Two equal side plates form the lever that tilts a glass pane from flat to upright. Please design the plate.

Coordinates are from the tilt axis, y away from the operator and z up, with the pane flat:

- a bearing boss, 50 mm outside, on the axis itself;
- the cylinder's 25 mm pin at y −176, z 105;
- the flat top of a base plate at z −63, free for fixing from y −84 to +41;
- a fixed polyurethane sleeve, 30 mm in diameter, centred at y −82, z 91. The lever must come to rest against its underside in this position.

Each plate takes half of the cylinder's 9.8 kN at the pin, and passes up to 640 N m into the base plate when driven against the upright stop. The two plates must share their pin hole's line after joining. 600 a year.

Three points and a foot have to be joined in one plane, which suits a laser-cut plate. I take 12 mm S355. The pin presses on it with 4,900 / (25 × 12) = 16 MPa.

The outline follows the jobs. A 30 mm radius surrounds the pin hole and a 35 mm radius the boss, whose hole is 50.3 mm so that it slips in for welding. The foot is 110 mm long, a long weld for the tilting moment.

The upper edge slopes at 40° and touches the stop sleeve. Its line passes within 2 mm of the tilt axis, so the lever meets the sleeve square, 121 mm out, instead of sliding along it.

A slot-shaped window takes out about 0.4 kg and leaves strips at least 21 mm wide on both sides.

The 25 mm pin holes are reamed in line after welding, since two separately cut plates would not line up well enough for the pin.

CAD program (FreeCAD, mm):

```python
"""Lever plate, lying flat: x is the brief's y and y is its z, both from the tilt axis; z is the thickness.
HINGE_Z and CRANK_Z are heights from a common level below the lever, and only their difference counts here."""

import FreeCAD as App
import Part
from FreeCAD import Vector
from math import acos, atan2, cos, dist, pi, radians, sin

HINGE_Z = 225
PIN_D = 25
STOP_BAR = (-82, 91)
CRANK = (-176, 105)  # the cylinder's arm is 169 with the pane flat and 130 upright: 956 N m at 6 bar against the 720 of the upright pane and its frame
STOP_SLEEVE_D = 30
STOP_SLOPE = 40
LEVER_T = 12
LEVER_HEEL = 35
LEVER_TOE = -75
BOSS_D = 50
CRANK_Z = 150
CRANK_T = 12
CRANK_TOP = CRANK_Z + CRANK_T


def belt(circles):
    """The outline drawn anticlockwise round circles (x, y, r); a negative r is a hollow, 0 a corner."""
    normals = [atan2(b[1] - a[1], b[0] - a[0]) - acos(round((a[2] - b[2]) / dist(a[:2], b[:2]), 12)) for a, b in zip(circles, [*circles[1:], circles[0]])]
    rim = lambda c, angle: Vector(c[0] + c[2] * cos(angle), c[1] + c[2] * sin(angle), 0)
    edges = []
    for k, c in enumerate(circles):
        come, go = normals[k - 1], normals[k]
        if c[2]:
            swept = (go - come) % (2 * pi) - 2 * pi * (c[2] < 0)
            edges.append(Part.Arc(rim(c, come), rim(c, come + swept / 2), rim(c, go)).toShape())
        start, end = rim(c, go), rim(circles[(k + 1) % len(circles)], go)
        if start.distanceToPoint(end) > 1e-6:
            edges.append(Part.LineSegment(start, end).toShape())
    return Part.Face(Part.Wire(edges))


def through(points, d, t):
    return [Part.makeCylinder(d / 2, t + 2, Vector(x, y, -1)) for x, y in points]


LEVER_EYE = through([CRANK], PIN_D, LEVER_T)

foot, top = CRANK_TOP - HINGE_Z, CRANK[1] + 30
on_stop_face = lambda z: (STOP_BAR[0] + ((STOP_BAR[1] - z) * cos(radians(STOP_SLOPE)) - STOP_SLEEVE_D / 2) / sin(radians(STOP_SLOPE)), z, 0)
plate = belt([(LEVER_HEEL, foot, 0), (0, 0, LEVER_HEEL), on_stop_face(LEVER_HEEL), on_stop_face(top), (*CRANK, 30), (LEVER_TOE, foot, 0)]).extrude(Vector(0, 0, LEVER_T))
window = belt([(-72, -2, 20), (-126, 58, 17)]).extrude(Vector(0, 0, LEVER_T + 2))
window.translate(Vector(0, 0, -1))
plate = plate.cut(window)
for hole in through([(0, 0)], BOSS_D + 0.3, LEVER_T) + LEVER_EYE:
    plate = plate.cut(hole)

result = plate
Part.show(result)
```
